A spline nut that rolls a robot's tool is driven through this toothed pulley, at 3.2 to 1 from a flanged 20-tooth pulley, by an HTD 3M belt 15 mm wide whose middle runs 8 mm above the nut's face. On that face, about the nut's axis, are a 20 mm recess 2 mm deep and six M4 threads on a 30 mm circle, and a 16 mm shaft slides through the middle; a round wall stands at 33 mm radius, and another pulley turns 17 mm above the face, with screw heads out to 16 mm radius that hang down to 13 mm. The peak torque is 9 N m at up to 2,600°/s, in a dry, covered space, for 1,000 robots a year with one in each.

The ratio asks for 64 teeth, which makes the pulley 60.4 mm across. At the peak the belt pulls 9 / 0.0306 = 295 N, easy for 6061, which also keeps weight off the arm's tip. It is turned, then grooved for the belt.

The rim is 16 mm wide for the 15 mm belt and has no flanges, because the driver's flanges already guide it. The belt's back then runs at least 1.5 mm from the wall.

The neighbour above decides the inside. A 48 mm recess leaves a web of only 4 mm at the nut. The pulley's own M4 heads sit on that web and end at 8 mm height, and the other pulley's heads dip into the same recess, 5 mm above them. About 4.9 mm of rim is left under the grooves.

A 19.96 mm spigot, 1.5 mm long, centres the pulley in the nut, and a 17 mm bore clears the shaft.

The part in CadQuery (millimetres):

```python
"""Roll pulley."""

import math
import cadquery as cq

CLEAR = {3: 3.4, 4: 4.5, 5: 5.5, 8: 9, 10: 10.5}
SLIP = 0.04  # play that comes off a pilot's diameter
SPLINE_NUT_PCD = 30
BELT_PITCH = 3
BELT_LAND = 0.38
GROOVE_DEPTH = 1.28
GROOVE_D, TOOTH_R = 2, 0.3
ROLL_BELT = (64, 20, 89, 15)
ROLL_PULLEY_T = 16
ROLL_PULLEY_WEB = 4
ROLL_PULLEY_RECESS = 48
PULLEY_BORE = 17
PULLEY_SPIGOT = (20, 1.5)


def pitch_r(teeth):
    return teeth * BELT_PITCH / (2 * math.pi)


def stop_angle(a, b, gap):
    """Angle at the axis between the centres of two circles, which lie at radii a and b and are gap apart."""
    return math.degrees(math.acos((a * a + b * b - gap * gap) / (2 * a * b)))


def tip_r(teeth):
    return round(pitch_r(teeth) - BELT_LAND, 2)


def groove_r(teeth):
    """Where the round bottoms of a pulley's grooves have their centres."""
    return tip_r(teeth) - GROOVE_DEPTH + GROOVE_D / 2


def tooth_angle(teeth):
    """From the middle of a groove to where the rounding of its edge meets the tooth's land."""
    return stop_angle(groove_r(teeth), tip_r(teeth) - TOOTH_R, GROOVE_D / 2 + TOOTH_R)


def belt_grooves(teeth, z, width):
    """Round grooves, one of them on +X, with edges rounded so that they don't cut the belt."""
    a = math.radians(tooth_angle(teeth))
    way = cq.Vector(math.cos(a), math.sin(a), 0)
    # drawn about the centre of the groove's round bottom
    centre = way * (tip_r(teeth) - TOOTH_R) - cq.Vector(groove_r(teeth), 0, 0)
    inward = centre.normalized() * -1
    points = [
        centre + inward * TOOTH_R,
        centre + (inward + way).normalized() * TOOTH_R,
        centre + way * TOOTH_R,
        centre + way * GROOVE_D,
    ]
    left = [(p.x, p.y) for p in points]
    right = [(x, -y) for x, y in left]
    groove = (
        cq.Workplane("XY", origin=(0, 0, z - width / 2))
        .moveTo(*left[0])
        .threePointArc((-GROOVE_D / 2, 0), right[0])
        .threePointArc(right[1], right[2])
        .lineTo(*right[3])
        .lineTo(*left[3])
        .lineTo(*left[2])
        .threePointArc(left[1], left[0])
        .close()
        .extrude(width)
        .val()
    )
    return (
        cq.Workplane("XY")
        .polarArray(groove_r(teeth), 0, 360, teeth)
        .eachpoint(lambda loc: groove.moved(loc))
    )


bore, spigot = PULLEY_BORE / 2, (PULLEY_SPIGOT[0] - SLIP) / 2
rim, recess = tip_r(ROLL_BELT[0]), ROLL_PULLEY_RECESS / 2
inside_corners = [(spigot, 0), (recess, ROLL_PULLEY_WEB)]

# Z runs away from the nut's face; the outside corners are chamfered
pulley = (
    cq.Workplane("XZ")
    .polyline([
        (bore, -PULLEY_SPIGOT[1]),
        (spigot, -PULLEY_SPIGOT[1]),
        (spigot, 0),
        (rim, 0),
        (rim, ROLL_PULLEY_T),
        (recess, ROLL_PULLEY_T),
        (recess, ROLL_PULLEY_WEB),
        (bore, ROLL_PULLEY_WEB),
    ])
    .close()
    .revolve(360, (0, 0), (0, 1))
    .edges("%CIRCLE")
    .filter(lambda e: all(math.dist((e.radius(), e.Center().z), p) > 0.01 for p in inside_corners))
    .chamfer(0.3)
)

# nut screws
pulley = pulley.cut(
    cq.Workplane("XY")
    .polarArray(SPLINE_NUT_PCD / 2, 0, 360, 6)
    .circle(CLEAR[4] / 2)
    .extrude(ROLL_PULLEY_WEB)
)

result = pulley.cut(belt_grooves(ROLL_BELT[0], ROLL_PULLEY_T / 2, ROLL_PULLEY_T))
```
